Two side plates carry a tray in front of a multirotor's body. This part fastens one of them to the body's front wall; a second one serves the other side.

- The wall is flat, with a 124 mm high space between the projecting edges of floor and roof.
- M3 threads in the wall are 75 mm from its middle, 53 mm above and below mid-height.
- The side plate stands upright, square to the wall, with its inner face 82 mm from the wall's middle. Corner posts begin at 82.5 mm.
- The plate takes three M3 screws from outside, in a line 9 mm ahead of the wall, at mid-height and 38 mm above and below it.
- The tray's load is 45 N, 300 mm ahead of the wall, shared by both sides.
- Outdoor use, 50 a year.

A wall and a plate at right angles call for an angle section. I saw it from 15 × 15 × 3 mm 6061-T6, drill and tap it in a jig, and anodise it.

The corner posts leave no room outside the plate, so the angle's heel is at 82 mm and its foot points inward. The wall screws then fall 7 mm from the heel, where a button head clears the inner corner by about 1 mm.

It is 120 mm long, which leaves 2 mm at each end between floor and roof. The two 3.4 mm wall holes are 106 mm apart. The moment is 45 × 300 / 2 = 6.8 N m for each post, so the upper screw is pulled with about 64 N, little for an M3.

The other leg has three M3 threads for the plate, at mid-height and 38 mm above and below it. The 3 mm wall gives them six turns, so no nuts are needed behind.

CAD program (build123d, mm):

```python
"""Tray post, drawn lying down: x runs along its height from the middle, y inward from the side plate, z forward from the wall."""

from collections import namedtuple
from build123d import *

PITCH = {3: 0.5, 4: 0.7, 5: 0.8}
CLEAR = {3: 3.4, 4: 4.5, 5: 5.5}
ANGLE, ANGLE_WALL, ANGLE_LINE = 15, 3, 9  # aluminium angle, and its line of screws from the heel
WALL_H = 124
WALL_SCREWS = (-75, -25, 25, 75)
SCREW_ROW = WALL_H / 2 - ANGLE_LINE
TRAY_X = 82
TRAY_POST_SCREWS = (-38, 0, 38)
UP = (0, 0, 1)
NORTH = (0, 1, 0)
Drilled = namedtuple("Drilled", "at along d depth kind", defaults=["plain"])  # kind: plain, reamed, tapped or blind (tapped)


def bore(holes):
    """Drills the part in hand; a blind thread has three pitches of core hole under it."""
    threads = [Drilled(h.at, h.along, h.d - PITCH[h.d], h.depth + 3 * PITCH[h.d]) for h in holes if h.kind == "blind"]
    for series in filter(None, (holes, threads)):
        add([Solid.make_cylinder(h.d / 2, h.depth, Plane(h.at, z_dir=h.along)) for h in series], mode=Mode.SUBTRACT)


def outline(points, radii=0, plane=Plane.XY):
    """A polygon with one radius for all corners, or one for each."""
    area = sum(a[0] * b[1] - a[1] * b[0] for a, b in zip(points, points[1:] + points[:1]))
    corners = list(zip(points, radii if isinstance(radii, list) else [radii] * len(points)))[::1 if area > 0 else -1]
    with BuildSketch(plane) as shape:
        Polygon(*[point for point, _ in corners], align=None)
        for point, radius in corners:
            if radius:
                fillet(shape.vertices().sort_by_distance(point)[0], radius)
    return shape.sketch


def angle_section():
    return outline([(0, 0), (ANGLE, 0), (ANGLE, ANGLE_WALL), (ANGLE_WALL, ANGLE_WALL), (ANGLE_WALL, ANGLE), (0, ANGLE)], plane=Plane.YZ)


TRAY_POST_HOLES = [*[Drilled((x, TRAY_X - WALL_SCREWS[-1], 0), UP, CLEAR[3], ANGLE_WALL) for x in (-SCREW_ROW, SCREW_ROW)],
                   *[Drilled((x, 0, ANGLE_LINE), NORTH, 3, ANGLE_WALL, "tapped") for x in TRAY_POST_SCREWS]]
TRAY_POST_L = 2 * SCREW_ROW + 14

with BuildPart() as post:
    extrude(angle_section(), amount=TRAY_POST_L / 2, both=True)
    bore(TRAY_POST_HOLES)

result = post.part
```
